Each of a pool robot's two pumps needs a rotor that lifts about 115 L/min at 3,000 rpm with no more than 0.06 N m, in water that carries fine sand. From the rotor's lower face, a 4 mm shaft reaches 9 mm up, with a flat 1.5 mm from its axis and an M2 thread in its end; the shroud round it is 50 mm across, a guard lies 15 mm up, and a seal boss ends 0.5 mm below. The motor can turn either way, and 100,000 rotors are needed a year.

At 50 turns a second a pitch of 26 mm moves water at 1.3 m/s. Of the 1,780 mm² between hub and tip, a level cut through the four blades fills about 475, so 1,300 mm² is open. That is about 101 L/min even without slip: as drawn, the rotor misses its 115 L/min by at least 14. Before it is made, the pitch must rise to 36 mm, which gives 1.8 m/s and 140 L/min without slip. With the same level cuts the blades then grow to about 2.3 mm thick at the root and 2.1 mm at the tip, and still fit within the hub's height.

- **Diameter:** 48.6 mm leaves about 0.7 mm to the shroud.
- **Blades:** four, each spanning 68°. They do not overlap, so a mould in two halves can form them without slides. They are about 1.9 mm thick at the root and 1.6 mm at the tip.
- **Hand:** left-handed, so that the water's drag tightens the M2 screw.
- **Hub:** 10 mm across and 11 mm high. A flatted bore takes the torque, and the 2 mm above the shaft's end is clamped by the screw. Its lower face covers the seal boss and throws sand off.

Glass-filled nylon keeps the thin blades stiff. The flow and the torque still have to be measured, at the 36 mm pitch.

The part in build123d (millimetres):

```python
"""Propeller. Left-handed: turning counter-clockwise from above, it lifts the water and tightens its screw."""

import math
from build123d import *

DRAFT, LEAST_DRAFT = 1, 0.6
SHAFT_D = 4
SHAFT_FLAT = 1.5
SHAFT_TOP_Z = 113
PROP_D, PROP_HUB_D, PROP_Z, PROP_TOP_Z, BLADES, BLADE_SPAN, BLADE_PITCH = 48.6, 10, 104, 115, 4, 68, 26
BLADE_ROOT_W, BLADE_TIP_W = 2.4, 9.6  # of a level cut through a blade


def tan(degrees):
    return math.tan(math.radians(degrees))


def polar(radius, degrees, z=0):
    return Vector(radius, 0, z).rotate(Axis.Z, degrees)


def post(z0, z1, d, draft=DRAFT):
    """A round boss or core pin, d across at z0, that narrows toward z1."""
    height, plane = abs(z1 - z0), Plane((0, 0, z0), z_dir=(0, 0, z1 - z0))
    return Solid.make_cone(d / 2, d / 2 - height * tan(draft), height, plane) if draft else Solid.make_cylinder(d / 2, height, plane)


def drafted(outline, z0, z1, draft=DRAFT, offset=0):
    """A prism of outline(offset) at z0, whose sides lean in toward z1."""
    sections = ((z0, offset), (z1, offset - abs(z1 - z0) * tan(draft)))
    return Solid.make_loft([outline(grow).outer_wire().moved(Pos(0, 0, z)) for z, grow in sections], ruled=True)


def flatted(d, flat):
    """An outline for drafted(): a circle with a flat at +x."""
    def outline(grow):
        with BuildSketch(mode=Mode.PRIVATE) as sketch:
            Circle(d / 2 + grow)
            with Locations((flat + grow, 0)):
                Rectangle(d, d, align=(Align.MIN, Align.CENTER), mode=Mode.SUBTRACT)
        return sketch.face()
    return outline


def screw_sweep(section):
    """A level section, wound up the blades' helix to past both ends of the hub."""
    rise, foot = 16, (PROP_TOP_Z - PROP_Z) / 2 - 8
    turn = -360 * rise / BLADE_PITCH
    return Solid.extrude_linear_with_rotation(section.rotate(Axis.Z, -turn / 2).moved(Pos(0, 0, foot)), (0, 0, foot), (0, 0, rise), turn)


def sector(radius, span, z0, z1):
    return Solid.make_cylinder(radius, z1 - z0, Plane((0, 0, z0)), span).rotate(Axis.Z, -span / 2)


def under_blade(radius):
    """All under the middle of the blade at +x, out to radius."""
    wedge = Face(Wire.make_polygon([polar(2.6, 0), *(polar(PROP_D, a) for a in (0, -60, -120)), polar(2.6, -120), polar(2.6, -60)]))
    return screw_sweep(wedge).intersect(sector(radius, 360 / BLADES - 10, -1, PROP_TOP_Z - PROP_Z - 0.1)).solid()


height = PROP_TOP_Z - PROP_Z
with BuildSketch() as section:
    Polygon((3, -BLADE_ROOT_W / 2), (PROP_D / 2 + 1, -BLADE_TIP_W / 2), (PROP_D / 2 + 1, BLADE_TIP_W / 2), (3, BLADE_ROOT_W / 2), align=None)
with BuildPart() as blade:
    add(screw_sweep(section.face()))
    add(sector(PROP_D / 2, BLADE_SPAN, -5, height + 5), mode=Mode.INTERSECT)
    add(post(0.3, height - 0.3, 2 * PROP_D, 0), mode=Mode.INTERSECT)
# Under each blade the hub's draft runs the other way
root = post(0, height, PROP_HUB_D + 0.2, -LEAST_DRAFT) & under_blade(PROP_HUB_D)
with BuildPart() as propeller:
    add(post(0, height, PROP_HUB_D, LEAST_DRAFT))
    for k in range(BLADES):
        add(root.rotate(Axis.Z, 360 * k / BLADES))
        add(blade.part.rotate(Axis.Z, 360 * k / BLADES))
    seat, drive_bore = SHAFT_TOP_Z - PROP_Z, flatted(SHAFT_D, SHAFT_FLAT)
    add([drafted(drive_bore, seat, seat - 3, 0, 0.02), drafted(drive_bore, seat - 3, 0, -LEAST_DRAFT, 0.02)], mode=Mode.SUBTRACT)
    add([post(0, 0.6, SHAFT_D + 0.8, 45), post(0, height, 2.2, 0)], mode=Mode.SUBTRACT)

result = propeller.part
```
